- Job: close the bottom of a flat vacuum box and stop the valve's falling gate level with its port.
- Datums: the port axis, and the centre plane midway between the two walls.
- The opening to close is 446 mm long between the side bars and 110 mm wide between the walls. The walls' lower edges are 235 mm below the port axis. All four sides are welded vacuum tight.
- A plastic button, 24 mm in diameter, sits under the gate. It must land 217 mm below the port axis, on the valve's centreline. Its axis is then 30.9 mm in front of the centre plane and slides on to 34.9 mm as the gate closes.
- The shut gate presses down through the button with about 4.2 kN.
- Outside is one atmosphere, inside 1e-8 mbar. The body is baked at 150 °C, and washing must leave nothing behind.
- Quantity: 60 a year.

Two jobs meet here: a tight floor and a stop at an exact height. A single piece of 304L bar, sawn and milled, gives both without a welded-on block that could trap gas.

**Floor.** It is 446 × 110 mm and 7 mm thick. Across the 110 mm span the atmosphere causes 0.1013 × 110² / 8 / (7² / 6) = 19 MPa. The lower edges are bevelled 5 mm all round, leaving a 2 mm root, so the weld can go right through from outside.

**Landing.** A raised pad brings the total height to 18 mm, which puts its top 217 mm below the port axis. It is 96 mm wide. The button's front edge reaches 34.9 + 12 = 46.9 mm from the centre plane, and the pad ends at 48 mm.

**Edges of the landing.** It stops 7 mm short of each wall, which leaves an open channel to rinse. If one such strip, 100 mm long, took the whole load, it would see 4,200 × 7 / (100 × 7² / 6) = 36 MPa.

The bar is symmetrical and can be welded in either way round.

The part in CadQuery (millimetres):

```python
"""Bottom bar. The origin is the middle of its underside, on the centre plane and 235 mm below the port axis; z is up."""

import cadquery as cq

BODY_W = 460
CAVITY = 110
WEB_T = 7
WELD_BEVEL = 5
LANDING_L, LANDING_W, LANDING_H = 100, 96, 18  # the gate's stop on the bottom bar
MOUTH_L = BODY_W - 2 * WEB_T

bar = (
    cq.Workplane("XY")
    .box(MOUTH_L, CAVITY, WEB_T, centered=(True, True, False))
    .faces("<Z")
    .edges()
    .chamfer(WELD_BEVEL)
)
landing = (
    cq.Workplane("XY", origin=(0, 0, WEB_T))
    .box(LANDING_L, LANDING_W, LANDING_H - WEB_T, centered=(True, True, False))
)

result = bar.union(landing)
```
